A belt pulley on a mower clutch is a thin spun sheave. It needs an insert that carries its bearing. Heights are from the sheave's floor, on which the insert stands.

- Sheave: 70 mm bore, touching the insert near the floor and again around 16 mm. Its wall is 2 mm thick, and it must hold the insert for good.
- Bearing: 55 mm outside, 19 mm wide, lower face at 5.6 mm, outer ring's shoulder 50 mm. It must be retained both ways.
- Six rivet ends stand on the floor at radius 27 mm, 7.5 mm across and 1.6 mm high. They are formed before the insert goes in from above.
- A 37 mm hub passes through the middle.
- Load: 1,000 N of belt pull, at worst at 32.5 mm.
- Outdoors; 30,000 a year.

The insert bridges from a 55 mm bearing to a 70 mm bore, and solid steel there would only add mass. I draw it from 2 mm DC01 as a double-walled cup: a pocket for the bearing, folded over at the top into an outer skirt.

The pocket is turned to 54.97 mm for a press fit, and the skirt to 70.1 mm, 0.1 mm over the sheave's bore. The outer belt pulls 17.4 mm beyond the bearing's middle, so the skirt reaches from the floor past both places where the sheave grips it.

The bearing sits on a ledge with a 50 mm hole. The ledge's underside is 3.8 mm above the floor and clears the rivets by 2.2 mm. Four lugs, staked 1.5 mm inward, hold the bearing from above.

A groove round the skirt, 1.6 mm above the floor, takes the dents of the sheave's wall and locks the two together. The outside is painted.

The model, in CadQuery:

```python
"""Bearing cup. A pressing of its own, which goes into the sheave after the six rivets in its floor are formed"""

import cadquery as cq

BEARING_OD = 55
PULLEY_BEARING_W = 19  # 3006-2RS, whose two rows take the outer belt's overhang
CUP_POCKET = BEARING_OD - 0.03
TIGHT = 0.1  # interference of press fits between made pieces
SKIM = 0.2  # stock on pressed faces that are turned
BRAKE_Z = 38
DRIVER_Z = 66
PULLEY_BEARING_Z = DRIVER_Z - PULLEY_BEARING_W
SPRING_T = 0.6
SPRING_RISE = 0.8
SHEAVE_T = 2
NECK_D = 70
SHEAVE_Z = BRAKE_Z + SPRING_RISE + SPRING_T
CUP_T, CREST_Z = 2, 69.5
CUP_HOLE, CUP_BEND, CUP_LEAD = 50, 1, 1.2
STAKES, STAKE_W, STAKE_H, STAKE_IN = 4, 4, 0.8, 1.5  # lugs that retain the bearing
DENT_Z = 1.6
DENT_H = 1.2
DENT_IN = 0.5
CUP_Z = SHEAVE_Z + SHEAVE_T


def cup_form():
    """The drawn cup: the bearing's ledge and pocket, the crest, and the skirt."""
    pocket, skirt, ledge, crest = BEARING_OD / 2 - SKIM, NECK_D / 2 + SKIM, PULLEY_BEARING_Z - CUP_Z + SKIM, CREST_Z - CUP_Z
    turn = (skirt - pocket) / 2 - 0.1
    return (
        cq.Workplane("XZ")
        # top face
        .moveTo(0, ledge)
        .lineTo(pocket - CUP_BEND, ledge)
        .tangentArcPoint((pocket, ledge + CUP_BEND), relative=False)
        .lineTo(pocket, crest - turn)
        .tangentArcPoint((pocket + turn, crest), relative=False)
        .lineTo(skirt - turn, crest)
        .tangentArcPoint((skirt, crest - turn), relative=False)
        .lineTo(skirt, 0)
        # underside
        .lineTo(skirt - CUP_T, 0)
        .lineTo(skirt - CUP_T, crest - turn)
        .tangentArcPoint((skirt - turn, crest - CUP_T), relative=False)
        .lineTo(pocket + turn, crest - CUP_T)
        .tangentArcPoint((pocket + CUP_T, crest - turn), relative=False)
        .lineTo(pocket + CUP_T, ledge + CUP_BEND)
        .tangentArcPoint((pocket - CUP_BEND, ledge - CUP_T), relative=False)
        .lineTo(0, ledge - CUP_T)
        .close()
        .revolve(360, (0, 0, 0), (0, 1, 0))
    )


staked = True

skirt, ledge, crest = (NECK_D + TIGHT) / 2, PULLEY_BEARING_Z - CUP_Z, CREST_Z - CUP_Z
groove = [(skirt, DENT_Z), (NECK_D / 2 - DENT_IN, DENT_Z), (NECK_D / 2 - DENT_IN, DENT_Z + DENT_H), (skirt, DENT_Z + DENT_H)]
turned = (
    cq.Workplane("XZ")
    .polyline([(0, 0), (skirt - CUP_LEAD, 0), (skirt, CUP_LEAD), *groove, (skirt, crest + 1), (0, crest + 1)])
    .close()
    .revolve(360, (0, 0, 0), (0, 1, 0))
)
cup = (
    cup_form()
    .intersect(turned)
    .faces(">Z")
    .workplane(origin=(0, 0, crest))
    .cboreHole(CUP_HOLE, CUP_POCKET, crest - ledge)
)
if staked:
    stakes = (
        cq.Workplane("XY", origin=(0, 0, ledge + PULLEY_BEARING_W))
        .polarArray(CUP_POCKET / 2 - STAKE_IN, 45, 360, STAKES)
        .box(STAKE_IN + 1, STAKE_W, STAKE_H, centered=(False, True, False))
    )
    cup = cup.union(stakes)

result = cup
```
